A racing quadcopter carries its 195 g battery pack strapped under a flat plate. Something must lie between the two so that the pack neither slides nor rubs on screw heads.

Requirements, measured from the plate's centre:

- Button heads, 5.7 mm across and 1.65 mm high, stand under the plate at (±14, ±26) and (±23, ±25).
- At its waist the plate is 34 mm wide.
- A 20 mm strap runs round pack and plate across the middle. At full thrust the pack pulls away with 27 N, so the strap is drawn at least that tight.
- The craft lands on the pack.
- It stays on the plate when the pack is changed.
- Outdoor use, with dust and grass.
- Yearly need: 1,200.

Grip and a soft landing call for rubber. EPDM stands outdoor use, and a flat shape can be die-cut from sheet in one stroke and stuck to the plate.

The sheet is 3 mm thick, so the pack stays 1.35 mm clear of the screw heads. The strap hardly changes that: 27 N over about 1,170 mm² is 0.02 MPa.

The pad is 33.6 mm wide, just inside the plate's waist, and 45 mm long. Its ends stop 0.65 mm short of the heads at y = ±26, which gives the pack the longest support that fits between them. Each end has a notch 20 mm wide and 8.5 mm deep. The outer corners have a 2 mm radius, so they are slower to peel.

The model, in CadQuery:

```python
"""Battery pad."""

import cadquery as cq

PAD_T = 3
PAD_X, PAD_Y = 16.8, 22.5  # just inside the plate's waist, and just short of the screw heads at y = ±26
NOTCH_X, NOTCH_Y = 10, 14
CORNER_R = 2
NOTCH_R = 3

pad = (
    cq.Workplane("XY")
    .rect(2 * PAD_X, 2 * PAD_Y)
    .extrude(PAD_T)
    .pushPoints([(0, -PAD_Y), (0, PAD_Y)])
    .rect(2 * NOTCH_X, 2 * (PAD_Y - NOTCH_Y))
    .cutThruAll()
)
pad = pad.edges("|Z").filter(lambda e: abs(e.Center().y) < NOTCH_Y + 1).fillet(NOTCH_R)
pad = pad.faces("<Y or >Y").edges("|Z").fillet(CORNER_R)

result = pad
```
